Air turns a corner here, from a brass spindle into a 6 mm push-in tube, and the piece must swivel by hand under 1.0 MPa. Along the spindle, from the port face, a hexagon 8.7 mm over corners ends at 8.3 mm and a 7.9 mm neck at 11.3; then come a 5.8 mm bearing to 13.1, a 5 mm waist that lets the air round and, from 15 mm, a 5.2 mm bearing, with 0.8 mm O-rings at 12.25 and 15.95 mm in grooves of 4.8 and 4.2 mm, air holes at 13.7, a keeper at 17 and a 9.2 mm knob that reaches down round it to 17.1. Along the tube, from the spindle's axis, a rubber seal 8.1 mm across needs room from 6.5 to 8.5 mm, an 8.9 mm ring and gripper follow to 10.7, and a knurled 9.08 mm steel sleeve ends in a flange at 15.3. The tube pulls with 120 N, a hand with 50 N at the mouth; 100,000 a year.

The shape, two crossing stepped bores, suits moulding with three slides. PBT with 30% glass is stiff and holds the press fit.

The barrel fills 11.4 to 16.9 mm, with 0.1 mm of play at each end. Its bore is 6 mm, then 5.4 mm, which squeezes both O-rings to 0.6 mm; a 30° ramp at the step leads the outer one in. A 2 mm window feeds the socket.

The socket's axis is at 14 mm. At 10.6 mm across, the socket clears the hexagon by 0.4 mm, and its root is hollowed round the neck and the knob. Inside, the tube stops at 5.6 mm; a 7.8 mm room takes the seal and a 9 mm bore the sleeve. Over about 3.5 mm of knurl, 120 N shears the resin at 120 / (π × 9 × 3.5) = 1.2 MPa.

At the socket's cut-back root, 50 N on an 11 mm lever gives about 21 MPa.

The model, in CadQuery:

```python
"""Elbow."""

from math import radians, tan
import cadquery as cq

EDGE = 0.3  # chamfer in the barrel's mouth, and radius of the socket's outer rim
RAMP_ANGLE = 30
RAMP = tan(radians(RAMP_ANGLE))
BARREL_D = 8.4
STEM_SHOULDER = 11.3
SWIVEL_BORES = (6, 5.4)
WAIST_TOP = 15
KEEPER_Z = 17
NEEDLE_TOP = 21.8
RIB_D = 9.2
END_PLAY = 0.1
ELBOW_Z, BARREL_TOP, SOCKET_AXIS = STEM_SHOULDER + END_PLAY, KEEPER_Z - END_PLAY, 14
SOCKET_D, SOCKET_MOUTH, SOCKET_ROOT_D, SOCKET_CONE = 10.6, 15.3, 7.2, (3.8, 7.5)
NECK_ROOM_D, KNOB_ROOM_D, ROOM_R, ROOT_R = BARREL_D + 0.4, RIB_D + 0.4, 0.3, 0.2
WINDOW_D, THROAT_D, THROAT_Z = 2, 4, 4
TUBE_D = 6  # ISO 14743 push-in tube
TUBE_ROOM_D, TUBE_STOP = TUBE_D + 0.2, 5.6
GLAND_D, GLAND_Z, GLAND_LEAD = 7.8, 6.5, 0.2
GUIDE_SEAT_D, BACK_Z, MOUTH_LEAD = 9, 8.5, 0.2


def half_section(*points):
    """Half of a round piece's section, through (diameter, z) points; a third number rounds that corner."""
    corners = [(d / 2, z) for d, z, *_ in points]
    section = cq.Sketch().polygon(corners + corners[:1])
    for d, z, radius in (point for point in points if len(point) == 3):
        section = section.vertices(cq.selectors.NearestToPointSelector((d / 2, z, 0))).fillet(radius).reset()
    return section


BARREL = cq.Plane.named("XZ")
SOCKET = cq.Plane(origin=(0, 0, SOCKET_AXIS), xDir=(0, 0, -1), normal=(0, -1, 0))


def turned(plane, section):
    """Round piece from its half section, turned about the plane's y axis."""
    return cq.Workplane(plane).placeSketch(section).revolve(360, (0, 0, 0), (0, 1, 0))


def room(d, floor, z):
    """Section of a round recess from its floor out to z."""
    return half_section((0, floor), (d, floor, ROOM_R), (d, z), (0, z))


def elbow_outside():
    """Barrel and socket. The socket's root is cut back for the stem's neck and for the knob."""
    socket = half_section((0, 0), (SOCKET_ROOT_D, 0), (SOCKET_ROOT_D, SOCKET_CONE[0]), (SOCKET_D, SOCKET_CONE[1]), (SOCKET_D, SOCKET_MOUTH, EDGE), (0, SOCKET_MOUTH))
    return (
        cq.Workplane("XY", origin=(0, 0, ELBOW_Z))
        .circle(BARREL_D / 2)
        .extrude(BARREL_TOP - ELBOW_Z)
        .union(turned(SOCKET, socket))
        .cut(turned(BARREL, room(NECK_ROOM_D, ELBOW_Z, 0)))
        .cut(turned(BARREL, room(KNOB_ROOM_D, BARREL_TOP, NEEDLE_TOP)))
    )


def elbow_rooms():
    """Sections of the barrel's stepped bore and of the socket's bore. Each step that a seal enters has a lead-in."""
    inner, outer = SWIVEL_BORES
    barrel = half_section((0, ELBOW_Z), (inner + 2 * EDGE, ELBOW_Z), (inner, ELBOW_Z + EDGE), (inner, WAIST_TOP), (outer, WAIST_TOP + (inner - outer) / 2 / RAMP), (outer, BARREL_TOP), (0, BARREL_TOP))
    socket = half_section((0, THROAT_Z), (THROAT_D, THROAT_Z, 2 * ROOT_R), (THROAT_D, TUBE_STOP), (TUBE_ROOM_D, TUBE_STOP, ROOT_R), (TUBE_ROOM_D, GLAND_Z), (GLAND_D, GLAND_Z, ROOT_R),
                          (GLAND_D, BACK_Z - GLAND_LEAD / RAMP), (GLAND_D + 2 * GLAND_LEAD, BACK_Z), (GUIDE_SEAT_D, BACK_Z),
                          (GUIDE_SEAT_D, SOCKET_MOUTH - MOUTH_LEAD / RAMP), (GUIDE_SEAT_D + 2 * MOUTH_LEAD, SOCKET_MOUTH), (0, SOCKET_MOUTH))
    return barrel, socket


barrel, socket = elbow_rooms()
window = cq.Workplane("YZ", origin=(0, 0, SOCKET_AXIS)).circle(WINDOW_D / 2).extrude(THROAT_Z)

result = (
    elbow_outside()
    .cut(turned(BARREL, barrel))
    .cut(turned(SOCKET, socket))
    .cut(window)
)
```
